- Holds the front pulley of a scanner's belt drive and the front end of its guide shaft, and lets the belt be tensioned.
- Datum: M3 thread in the steel floor; x right, y rear, z up, mm.
- Floor tab: 3 wide about x 0, y −27.5 to −26.5, 4.5 high.
- Pulley pin: 3 mm shank along x, at y −23, z 27; shoulder at x 11.2, belt centre at x 21.4.
- Shaft: 7.95 diameter along y at x 26, z 50, ending at y −28; fixed at its far end.
- Carriage stop: y −22, round the shaft; it may be pushed with 22 N.
- Tension spring: front hook at x −12, y −35, z 7; 42 long when fitted, pulling 22 N.
- Adjustment: at least 1 mm each way along y, then locked.
- 200,000 a year.

All the interfaces lie round one corner, so a single stamping in 1.2 mm galvanised steel reaches them: a foot on the floor, an upright plate for the pin, a tab across the shaft and an ear for the spring.

Two slots in the foot, 3.2 x 7.2 mm, ride on the floor's tab and the screw. The spring draws the bracket forward, then the screw locks it. The spring pulls 33 mm to one side of the belt, so the slots rub and the belt gets less than the full 22 N.

The tab's hole is 8.1 mm, so the bracket slides along the shaft while it is set. The tab also ends the carriage's travel. A 22 N push there, 15 mm from the plate, twists the plate's 8.1 mm neck: 3 x 340/(8.1 x 1.2²) = about 87 MPa in shear, acceptable in strip that typically yields at about 250 MPa in tension, and so at about 145 MPa in shear.

CAD program (CadQuery, mm):

```python
"""Return bracket. The origin is the scanner's; the brief's datum, the M3 thread at the floor's top, lies at (101, 39, 4)."""

import math
import cadquery as cq

SHEET = 1
FOOT_H = 3
TRAY_Y = (3, 419.4)
FLOOR = FOOT_H + SHEET
PLATE_X = 111
PLATE_T = 1.2
TAB_W = 18
RETURN_AT = (16, 31)
SHANK_D = 3
RETURN_SCREW = (101, 39)
RETURN_TAB = (101, 12)
SPRING_X, SPRING_Z, SPRING_L = 89, 11, 42
SHAFT_X = 127
SHAFT_Z = 54
END_Y = 41
BUSH_Y = (-22, 25)


def flange(at, out, up, width, height, t):
    """A leg bent from a sheet's edge. at: the middle of that edge, on the face outside the bend; height counts from that face."""
    r = t
    s = math.sqrt(0.5)
    normal = cq.Vector(*out).cross(cq.Vector(*up))
    return (
        cq.Workplane(cq.Plane(at, out, normal))
        .moveTo(0, 0)
        .threePointArc(((r + t) * s, (r + t) * (1 - s)), (r + t, r + t))
        .lineTo(r + t, height)
        .lineTo(r, height)
        .lineTo(r, r + t)
        .threePointArc((r * s, r + t - r * s), (0, t))
        .close()
        .extrude(width / 2, both=True)
    )


t, stop, top, ear = PLATE_T, END_Y + BUSH_Y[0] - 2, SHAFT_Z + TAB_W / 2, TRAY_Y[0] + SHEET + SPRING_L
foot_x, foot_y = SPRING_X - 6, (6.5, ear - t)
foot_w = foot_y[1] - foot_y[0]

# the foot, and the upright plate bent from it
foot = cq.Workplane("XY", origin=(foot_x, foot_y[0], FLOOR)).box(PLATE_X - t - foot_x, foot_w, t, centered=False)
bend = flange((PLATE_X - t, sum(foot_y) / 2, FLOOR), (1, 0, 0), (0, 0, 1), foot_w, 3 * t, t)
plate = (
    cq.Workplane("YZ", origin=(PLATE_X, 0, 0))
    .polyline([
        (foot_y[0], FLOOR + 2 * t), (foot_y[1], FLOOR + 2 * t),
        (ear - t, 18), (23, 24), (23, 38), (stop - 2 * t, 41), (stop - 2 * t, top), (6.5, top),
    ])
    .close()
    .extrude(t)
)

# the tab that ends the carriage's travel, and the ear for the spring
tab = flange((PLATE_X, stop - 2 * t, SHAFT_Z), (0, 1, 0), (1, 0, 0), TAB_W, SHAFT_X + 7.5 - PLATE_X, t)
spring_ear = flange((SPRING_X, ear - t, FLOOR), (0, 1, 0), (0, 0, 1), 9, SPRING_Z + 4.5 - FLOOR, t)

shaft_hole = cq.Workplane("XZ", origin=(SHAFT_X, stop, SHAFT_Z)).circle(8.1 / 2).extrude(t)
return_hole = cq.Workplane("YZ", origin=(PLATE_X, *RETURN_AT)).circle((SHANK_D + 0.1) / 2).extrude(t)
spring_hole = cq.Workplane("XZ", origin=(SPRING_X, ear + t, SPRING_Z)).circle(2 / 2).extrude(t)

# slots: the spring tensions the belt before the screw is tightened
slots = (
    cq.Workplane("XY", origin=(0, 0, FLOOR))
    .pushPoints([RETURN_SCREW, RETURN_TAB])
    .slot2D(4 + 3.2, 3.2, 90)
    .extrude(t)
)

result = (
    foot.union(bend)
    .union(plate)
    .union(tab)
    .union(spring_ear)
    .cut(shaft_hole)
    .cut(return_hole)
    .cut(spring_hole)
    .cut(slots)
)
```
